Probes and trim weights pull down the stern of an underwater inspection robot, and this float under the keel must give back at least 16 N of lift in water, at depths to 27.4 m. The keel has two M6 threads on its centre line, 100 mm apart, each in a recess 12 mm across and 2 mm deep. It is flat for 43 mm to each side of them and 30 mm aft of the stern one, and curves upward beyond. Sleeves 11 mm across and 35 mm long, with a head of 16.6 x 3 mm, stand in these recesses and take the screws' clamping force. From the stern thread there is room for 75 mm aft, 100 mm to each side and 60 mm down; forward is free. The robot may set down on rough floors. Six are needed a year.

Sixteen newtons ask for about 1.9 litres of foam at 150 kg/m³. I use most of the room: 230 x 194 x 50 mm, or 2.2 litres, which lifts 2.2 x 0.85 x 9.81 = 18 N. The foam is rigid and closed-cell, so it keeps its volume at depth, and paint seals the cut cells.

At six a year a mould makes no sense, so the block is sawn and milled. It reaches 70 mm aft of the stern thread and 160 mm forward. The upright corners have a 20 mm radius and the lower edges 3 mm, because sharp foam edges chip. Beyond the keel's flat the block overhangs by 54 mm a side and 40 mm aft; the lift on each side's overhang is only about 5 N, which 50 mm of foam bears easily.

Each hole is 11.2 mm for the sleeve, with a 17 mm counterbore 20 mm deep. The sleeve's head bears on that step, so the foam is held but not crushed, and the screw head stays well above the float's underside.

The model, in CadQuery:

```python
"""Keel float. The middle of its top lies against the keel; z = 0 is its underside.
x points forward from the hull's middle, so the stern thread is at x = -310."""

import cadquery as cq

KEEL = 80
FOAM_EDGE = 3
SLEEVE_D = 11
SLEEVE_HEAD = 16.6
SLEEVE_L = 35
SLEEVE_LIP = 3
KEEL_FLOAT_X, KEEL_FLOAT_W, KEEL_FLOAT_T, KEEL_FLOAT_R = (-380, -150), 194, 50, 20
KEEL_SCREWS = [(x, 0) for x in (-310, -210)]
KEEL_SEAT = KEEL + 2

block = (
    cq.Workplane("XY")
    .center(sum(KEEL_FLOAT_X) / 2, 0)
    .rect(KEEL_FLOAT_X[1] - KEEL_FLOAT_X[0], KEEL_FLOAT_W)
    .extrude(KEEL_FLOAT_T)
    .edges("|Z")
    .fillet(KEEL_FLOAT_R)
    .faces("<Z")
    .edges()
    .fillet(FOAM_EDGE)
    .faces("<Z")
    .workplane(origin=(0, 0, 0))
    .pushPoints(KEEL_SCREWS)
    .cboreHole(
        SLEEVE_D + 0.2,
        SLEEVE_HEAD + 0.4,
        KEEL_FLOAT_T + KEEL_SEAT - KEEL - SLEEVE_L + SLEEVE_LIP,
    )
)

result = block
```
